Needed: the pin that joins a lift actuator to a two-armed lever in a floor scrubber, 300 a year.

- The arms are 3.04 mm thick, 56 mm apart over their outer faces, with 10.2 mm holes.
- The actuator's eye sits midway between them, 20 mm wide, with a bronze bush 15 mm long and of 10 mm bore. Loose sleeves fill the space on both sides.
- The actuator pushes with 1,000 N across the pin, and the arms turn against it by up to about 30° at each lift.
- It goes in from one side and must come out again for service, with a DIN 6799 clip of size 8 as its retainer.
- Wet, with detergent.

The 10 mm bush fixes the diameter; I turn it to 9.95 mm so that it slides in by hand. The check is bending. With 500 N at each arm and the load spread over the 15 mm bush, the middle sees 500 × (26.5 − 3.75) = 11.4 N m. Over a section modulus of 97 mm³ that is 118 MPa, against a yield of 210 for 304, which also stands the water.

A head of 16 × 3 mm stops one end. The clip's groove, 8 mm across and 1.1 mm wide, lies outside the arms, where the pin isn't bent. Head and clip leave about 1.2 mm of end float over the arms. A 0.8 mm chamfer at the tip finds the holes. All of it is turned from one bar, supported by the tailstock because it is slender.

CAD program (CadQuery, mm):

```python
"""Crank pin."""

import cadquery as cq

LINK_HALF = 28
PIN_D, PIN_PLAY, PIN_HEAD, PIN_GROOVE = 10, 0.05, (16, 3), (8, 1.1)  # groove for DIN 6799 size 8


def groove(root, width, low):
    return cq.Workplane("XY", origin=(0, 0, low)).circle(root).circle(root / 2).extrude(width)


def headed_pin(half):
    """A headed pin through cheeks that are twice half across, from its tip to its head."""
    d, tip = PIN_D - PIN_PLAY, -half - 4.5
    return (
        cq.Workplane("XY", origin=(0, 0, tip))
        .circle(d / 2)
        .extrude(half - tip)
        .faces("<Z")
        .chamfer(0.8)
        .faces(">Z")
        .workplane()
        .circle(PIN_HEAD[0] / 2)
        .extrude(PIN_HEAD[1])
    )


def pin_groove(half):
    return -half - 0.5 - PIN_GROOVE[1]


half = LINK_HALF + 0.3

result = headed_pin(half).cut(groove(*PIN_GROOVE, pin_groove(half)))
```
